A floor-standing machine of 720 kg has a welded frame. Two of these cross members, one low and one high, join the same pair of upright posts.

- The posts' facing sides are 838 mm apart, and the posts are 60 mm deep. Datum: the left post's face and the member's underside.
- On the lower member, two castor plates are welded to the underside and lap its front edge by only 20 mm. A floor sheet is welded on top, 100 mm above the datum.
- Worst load: one castor carries a quarter of the machine, 1.8 kN, 80 mm from the left post.
- Under the upper member run three pairs of 8 mm water hoses. Their plastic clips sit on the middle line, 80, 130 and 180 mm from the left post, each with one M4 screw.
- Both ends are welded shut against the posts, and the frame is then coated.
- 200 a year

The castor pushes up at the front edge, so the member is twisted as well as bent. A closed tube takes both; an open angle or channel would twist. I use S235 hollow section, 100 × 60 mm with 2 mm walls, sawn to 838 mm. It fills the height between castor plate and floor sheet, and lies flush with the posts.

Bending is small: 1.8 kN × 80 × 758 / 838 gives 130 N·m, and on a section modulus of about 17 cm³ that is 8 MPa.

The hose clips screw straight into the underside, in three M4 threads. A 2 mm wall holds just under three turns, which is enough for a plastic clip and saves nuts inside a closed tube. The same holes let hot air out while the ends are welded shut. Both members get them, so that there is one part to saw and stock.

CAD program (OpenSCAD, mm):

```openscad
// Wall rail.

$fn = 96;

BENCH_W = 928;
POST = 60;
NARROW_POST = 30;
RAIL_H = 100;
TUBE_WALL = 2;
TUBE_R = 4;
MIDDLE_X = BENCH_W - POST;
WALL_BAY = MIDDLE_X - NARROW_POST;
HOSE_LANES = [110, 160, 210];  // x of each pair of hoses under the frame
eps = 0.01;

length = WALL_BAY;
w = POST;
h = RAIL_H;
clips = [for (x = HOSE_LANES) [x - NARROW_POST, 0]];

module rounded_rectangle(w, h, r) {
    offset(r = r)
        square([w - 2 * r, h - 2 * r], center = true);
}

module box_section(w, h) {
    difference() {
        rounded_rectangle(w, h, TUBE_R);
        rounded_rectangle(w - 2 * TUBE_WALL, h - 2 * TUBE_WALL, TUBE_R - TUBE_WALL);
    }
}

// Holes that go up into the underside, through a wall of the given depth.
module drill(points, d, depth) {
    for (p = points)
        translate([p[0], p[1], -eps])
            cylinder(d = d, h = depth + 2 * eps);
}

difference() {
    translate([0, 0, h / 2])
        rotate([90, 0, 90])
            linear_extrude(length)
                box_section(w, h);
    drill(clips, 4, TUBE_WALL);
}
```
